- Joins a small gearmotor to the arm of a drawing toy, and bears the arm.
- Datum: the motor's mounting face; the shaft points down, and all heights are below that face.
- Shaft: 5 mm, 10 mm long (up to 0.6 mm more), the last 6 mm with flats 3 mm apart.
- The motor's plate ends at 2 mm.
- Arm: its eye is 15 mm across outside and reaches from 2.3 to 14.7 mm. The seat inside it is yours to shape.
- Bearing: a fixed boss with its top face at 16.7 mm. Its bore is 8.28 mm there, 8.15 mm at its foot at 22 mm, with a 0.5 mm chamfer on top.
- Loads: 34 mN m of torque from the motor, and about 23 mN m of tilting moment from the overhanging arm.
- It turns 85° back and forth, greased, and has to go on the shaft by a straight push.
- Two per toy, so 100,000 a year.

The arm's overhang would otherwise tilt the motor's own short bush, so the hub gets a second bearing below. Acetal suits a greased journal and gives a little when it is pressed on a shaft.

From the top down there is a hexagon 9.5 mm across flats for the arm, a 13 mm flange 2 mm thick that rests on the boss, and a journal 5.7 mm long. The hexagon carries the torque without relying on friction, narrows upward by the draft, and leaves about 2 mm of wall in the eye.

The shaft first enters a round guide. Ramps then turn its flats into line, and they grip by 0.04 mm. A blind hole from below cores the journal, and a 1.6 mm web separates the two.

The journal narrows from 8.14 to 8.0 mm, so that it leaves the mould, and the bore narrows the same way. Clearance is about 0.14 mm from top to foot. The first mouldings need measuring there.

The model, in FreeCAD:

```python
"""Shoulder hub. Here z runs upward and the motor's mounting face is at z = 47, so a height below that face is 47 - z."""

import math
import FreeCAD as App
import Part
from FreeCAD import Vector

draft = 0.7
slope = math.tan(math.radians(draft))
shaft_d, shaft_af, shaft_long, shaft_flat = 5, 3, 10, 6
shaft_press, shaft_ramp = 0.04, 1.2
plate_z = 45
motor_z = 47
arm_z = 32.3
hub_af = 9.5
hub_flange_d = 13
journal_d = 8
hub_z, thrust_z, hub_top = 24.6, 30.3, plate_z - 0.3


def peg(root, tip, d, taper=slope):
    """A boss or a cored hole, d across at its tip and wider toward its root by the draft."""
    root = Vector(*root)
    run = Vector(*tip) - root
    if taper:
        return Part.makeCone(d / 2 + run.Length * taper, d / 2, run.Length, root, run)
    return Part.makeCylinder(d / 2, run.Length, root, run)


def double_d(z, more=0.0):
    """The stepper's shaft, 5 mm with 3 mm across flats."""
    r, x = (shaft_d + more) / 2, (shaft_af + more) / 2
    y = math.sqrt(r**2 - x**2)
    a, b, c, d = Vector(x, -y, z), Vector(x, y, z), Vector(-x, y, z), Vector(-x, -y, z)
    outline = [
        Part.LineSegment(a, b),
        Part.Arc(b, Vector(0, r, z), c),
        Part.LineSegment(c, d),
        Part.Arc(d, Vector(0, -r, z), a),
    ]
    return Part.Face(Part.Wire([g.toShape() for g in outline]))


def lead_in(shape, centre, d, size=0.4):
    """Chamfers the end of a shaft or the mouth of a bore that is about d across."""
    rims = [
        e for e in shape.Edges
        if isinstance(e.Curve, Part.Circle)
        and (e.Curve.Center - Vector(*centre)).Length < 0.01
        and abs(2 * e.Curve.Radius - d) < 0.4
    ]
    return shape.makeChamfer(size, rims)


def shaft_socket(shape, mouth, way):
    """The seat for a stepper's shaft, whose face lies at height mouth; way is the shaft's direction. The shaft may be 0.6 longer than drawn.
    The round part only guides; ramps turn the shaft's flats into line before they grip."""
    ramp, half = mouth + way * (shaft_long - shaft_flat + 0.6), (shaft_af - shaft_press) / 2
    side = [(shaft_d / 2 + 0.2, mouth), (shaft_d / 2 + 0.2, ramp), (half, ramp + way * shaft_ramp)]
    points = [Vector(x, -shaft_d, z) for x, z in side + [(-x, z) for x, z in side[::-1]]]
    entry = Part.Face(Part.makePolygon(points + points[:1])).extrude(Vector(0, 2 * shaft_d, 0))
    entry = entry.common(peg((0, 0, mouth), (0, 0, mouth + way * shaft_long), shaft_d + shaft_press, 0))
    grip = double_d(mouth, -shaft_press).extrude(Vector(0, 0, way * (shaft_long + 0.6)))
    return shape.cut(entry).cut(grip).removeSplitter()


def hub_key(z, more=0.0):
    r = (hub_af + more) / 2 / math.cos(math.radians(30))
    points = [Vector(r * math.cos(math.radians(a)), r * math.sin(math.radians(a)), z) for a in range(0, 360, 60)]
    return Part.makePolygon(points + points[:1])


hub = peg((0, 0, thrust_z), (0, 0, hub_z), journal_d)
hub = lead_in(hub, (0, 0, hub_z), journal_d)
flange = peg((0, 0, thrust_z), (0, 0, arm_z), hub_flange_d, taper=0)
key = Part.makeLoft([hub_key(arm_z), hub_key(hub_top, -2 * slope * (hub_top - arm_z))], True, True)
hub = hub.fuse(flange).fuse(key).removeSplitter()
hub = hub.makeChamfer(0.4, [e for e in hub.Edges if abs(e.CenterOfMass.z - hub_top) < 0.001])
hub = shaft_socket(hub, motor_z, -1)
hub = lead_in(hub, (0, 0, hub_top), shaft_d)
hub = hub.cut(peg((0, 0, hub_z), (0, 0, motor_z - shaft_long - 2.2), 4.6))

result = hub.removeSplitter()
Part.show(result)
```
